This ring is the first chamber of an oil-sealed vane vacuum pump. Datum: shaft axis and centre plate's face. Places are (across, up) in mm, inlet side positive.

- Rotor: 47.97 diameter, 53.94 long, 0.06 end play, 1,400 rpm. Its vanes stroke 12. It nearly touches the chamber's top, with the gap set by a 0.025 foil. Our machines place bores to 0.02.
- Plates close both ends. M6 tie bolts pass at (±35, 12) and (±27, −33).
- Centre plate: M4 threads at (±36, −12), 10 mm gas passage at (−20, 20).
- Inlet pipe: M20 × 1.5, 18 across, 40 along, shoulder 35 up, stub 10 long, O-ring 18 × 2.5.
- Relief leaf: 31 up, 10 along, port 13 on the outlet side, M4 screws at 17 and 26. Oil stands at least 38 up.
- Vacuum inside, 80 °C oil outside.
- 5,000 a year.

The rotor has 0.02 mm of play in its journals, so it lies 0.01 mm low under the 0.025 mm foil and, once centred, runs with a gap of 0.015 mm. That is too fine to reach by adding up bores that are each good to 0.02 mm. So nothing dowels this ring. Its 4.5 mm holes for M4 and 6.4 mm holes for M6 let it settle on the foil before the screws are tightened.

The bore is 60 mm, set 6 mm below the shaft, which gives the 12 mm stroke. The length is 54 mm. Cast iron takes a honed bore and ground faces that oil can seal. The casting has draft and a wall of about 7 mm round the bore.

The deck has two levels. At 31 mm the relief leaf has at least 7 mm of oil over it. At 35 mm the pipe's stub ends 25 mm up, clear of the bore, which reaches 22.6 mm there. On the lower level the stub would stand in the vanes' path.

A 10 mm drilling, 26 mm long, breaks into the bore's outlet side and leads gas to the centre plate.

The model, in build123d:

```python
"""First stator."""

from build123d import *

CLOSE_M6 = 6.4
CLEAR_M4 = 4.5
LEAD_IN = 0.5
INLET = (-28, 18)
INLET_THREAD = 20
BORE = 60
OFFSET = 6
PLATE_T = 14
FIRST_L = 54
BLOCK_R, DECK_W, CAST_STOCK = 37, 66, 2
DECK, INLET_DECK, DECK_STEP = 31, 35, 25  # the valves lie low, well under the oil
TIE_BOLTS = [(-35, 12), (35, 12), (27, -33), (-27, -33)]
STATOR_SCREWS = [(-36, -12), (36, -12)]
HEAD_ROOM = 8
FIRST_GRIP = 33
TRANSFER_U = 20
TRANSFER_V = 20
TRANSFER_D = 10
OUTLET_DEPTH = 26
VALVE_U, VALVE_D, VALVE_DEPTH, VALVE_SCREWS, VALVE_THREAD_L, RELIEF_AT = -13, 8, 16, (17, 26), 6.5, 10
PORT_SEAT_D, PORT_SEAT_DEPTH, PORT_THREAD_L, PORT_DEPTH = 22, 3.5, 13, 32
FIRST_X = -PLATE_T - FIRST_L
UP = (Align.CENTER, Align.CENTER, Align.MIN)


def turned(*profile):
    """A profile of (radius, z) revolved about z."""
    with BuildPart() as body:
        with BuildSketch(Plane.XZ):
            Polygon(*profile, align=None)
        revolve(axis=Axis.Z)
    return body.part


def holes(plane, places, *steps):
    """Stepped holes, each step a (diameter, depth), sunk into the piece from a plane."""
    tops = [0] + [depth for _, depth in steps]
    walls = [(d / 2, -z) for top, (d, depth) in zip(tops, steps) for z in (top, depth)]
    with Locations(plane), Locations(*places):
        add(turned((0, 0), *walls, (0, -tops[-1])), mode=Mode.SUBTRACT)


def lead_in(plane, place, d):
    """The chamfer at the mouth of a bore: the inlet pipe's O-ring enters over it."""
    with Locations(plane), Locations(place):
        add(turned((0, 0), (d / 2 + LEAD_IN, 0), (d / 2 - 1, -LEAD_IN - 1), (0, -LEAD_IN - 1)), mode=Mode.SUBTRACT)


def from_above(v):
    """The level v of a piece that is built along the shaft; places on it are (along, across)."""
    return Plane((0, v, 0), x_dir=(0, 0, 1), z_dir=(0, 1, 0))


def iron_casting(length, deck):
    """The section that plates and stators share, as cast: parted at half length, with stock on faces and deck."""
    with BuildPart() as casting:
        with BuildSketch(Plane.XY.offset(length / 2)):
            with Locations((0, -OFFSET)):
                Circle(BLOCK_R)
            Rectangle(DECK_W, deck + CAST_STOCK, align=(Align.CENTER, Align.MIN))
            with Locations(*TIE_BOLTS, *STATOR_SCREWS):
                Circle(6.5)
            fillet(vertices(), 3)
        extrude(amount=length / 2 + CAST_STOCK, taper=1.1)
        mirror(about=Plane.XY.offset(length / 2))
    return casting.part


def iron_block(length, deck=DECK, bolt_hole=CLOSE_M6):
    with BuildPart() as block:
        add(iron_casting(length, deck))
        with Locations((0, deck)):
            Box(100, 100, length, align=(Align.CENTER, Align.MAX, Align.MIN), mode=Mode.INTERSECT)
        holes(Plane.XY.offset(length), TIE_BOLTS, (bolt_hole, length))
    return block.part


def stator(length, valve_at, deck=DECK):
    with BuildPart() as body:
        add(iron_block(length, deck))
        holes(Plane.XY.offset(length), [(0, -OFFSET)], (BORE, length))
        holes(from_above(DECK), [(valve_at, VALVE_U)], (VALVE_D, VALVE_DEPTH))
        holes(from_above(DECK), [(valve_at, u) for u in VALVE_SCREWS], (4, VALVE_THREAD_L), (3.3, VALVE_THREAD_L + 2))
    return body.part


with BuildPart() as body:
    add(stator(FIRST_L, RELIEF_AT, INLET_DECK))
    with Locations((0, DECK)):
        Box(100, 100, DECK_STEP, align=(Align.CENTER, Align.MIN, Align.MIN), mode=Mode.SUBTRACT)
    holes(Plane.XY.offset(FIRST_L), STATOR_SCREWS, (HEAD_ROOM, FIRST_L - FIRST_GRIP), (CLEAR_M4, FIRST_L))
    holes(from_above(INLET_DECK), [(INLET[0] - FIRST_X, INLET[1])],
          (PORT_SEAT_D, PORT_SEAT_DEPTH), (INLET_THREAD, PORT_THREAD_L), (INLET_THREAD - 1.5, PORT_DEPTH))
    lead_in(from_above(INLET_DECK), (INLET[0] - FIRST_X, INLET[1]), PORT_SEAT_D)
    with Locations((-TRANSFER_U, TRANSFER_V)):
        Cylinder(TRANSFER_D / 2, OUTLET_DEPTH, align=UP, mode=Mode.SUBTRACT)

result = body.part
```
